The pump motor of a pool robot stands in a sealed plastic tower with water outside it. It sheds 15 W into still air and would run too hot. Give that heat a way to the tower's wall, and guide the motor as it is pushed up blind into place.

The motor's can is 57 mm in diameter. Measured down from the underside of its mounting ears, about 80 mm of straight can is available. The tower's bore is 83.4 mm at that level and widens to 84.9 mm at 72 mm below. Two screws with 7.4 mm heads, 35.5 mm either side of the axis, are driven from below, past this part.

Aim for a rise of no more than 40 K from water to motor. The tower wall itself accounts for about 10 K. Volume is 30,000 a year.

Air is the obstacle, so the part fills most of the gap with metal. The section is constant, which makes it a length of aluminium extrusion, sawn and then turned to size; 6063 extrudes well in thin walls and conducts well.

An inner ring of 57.3 mm bore is bonded to the can with a 0.15 mm glue line. Eight 1.2 mm fins join it to an outer ring of 82.8 mm. That leaves 0.3 mm to the tower at the top and about 1 mm at the bottom, enough to slide in and still centre the motor.

The outer ring faces the wall with about 16,400 mm². Across a mean gap of 0.7 mm, 15 W needs 15 × 0.0007 / (0.026 × 0.0164) = 25 K. With the wall's 10 K the total is about 35 K, to be tested.

The space between the rings is 10 mm wide, and the fins stand 22.5° away from the screws, so heads and driver pass. The outer ring has eight 4 mm gaps. The length is 72 mm.

Sawing alone won't do. Extruded diameters of this size can stray by about 0.5 mm either way. The bore might then not pass over the can, and an outer ring 0.5 mm small would widen the mean gap to 0.95 mm and bring the total to about 43 K. So the profile is extruded with 0.5 mm of metal to spare a side, in the bore and on the outside, which leaves at least 0.25 mm to cut. Each length is bored to 57.3 mm, then turned to 82.8 mm on an arbor, both within 0.1 mm. The gaps split the outer ring into eight strips, each on a single fin, and these would spring away from the tool. Eight bars wedged between the rings, one in each space between fins, back them during light cuts; this is to be tried on the first lengths.

CAD program (build123d, mm):

```python
"""Heat sleeve. An extrusion bonded on the pump motor's can. It centres the motor on its way in, and leads its 15 W to the tower's wetted wall for a rise of about 35 K. Origin at its foot."""

from build123d import *

PUMP_D = 57
SLEEVE_D, SLEEVE_BORE, SLEEVE_L, SLEEVE_T, SLEEVE_FINS = 82.8, PUMP_D + 0.3, 72, 1.2, 8

with BuildPart() as sleeve:
    with BuildSketch():
        Circle(SLEEVE_D / 2)
        Circle(SLEEVE_D / 2 - SLEEVE_T, mode=Mode.SUBTRACT)
        with PolarLocations(SLEEVE_D / 2, SLEEVE_FINS):
            Rectangle(6, 4, mode=Mode.SUBTRACT)
        with PolarLocations((SLEEVE_D + SLEEVE_BORE) / 4, SLEEVE_FINS, 180 / SLEEVE_FINS):
            Rectangle((SLEEVE_D - SLEEVE_BORE) / 2 - SLEEVE_T, SLEEVE_T)
        Circle(SLEEVE_BORE / 2 + SLEEVE_T)
        Circle(SLEEVE_BORE / 2, mode=Mode.SUBTRACT)
    extrude(amount=SLEEVE_L)

result = sleeve.part
```
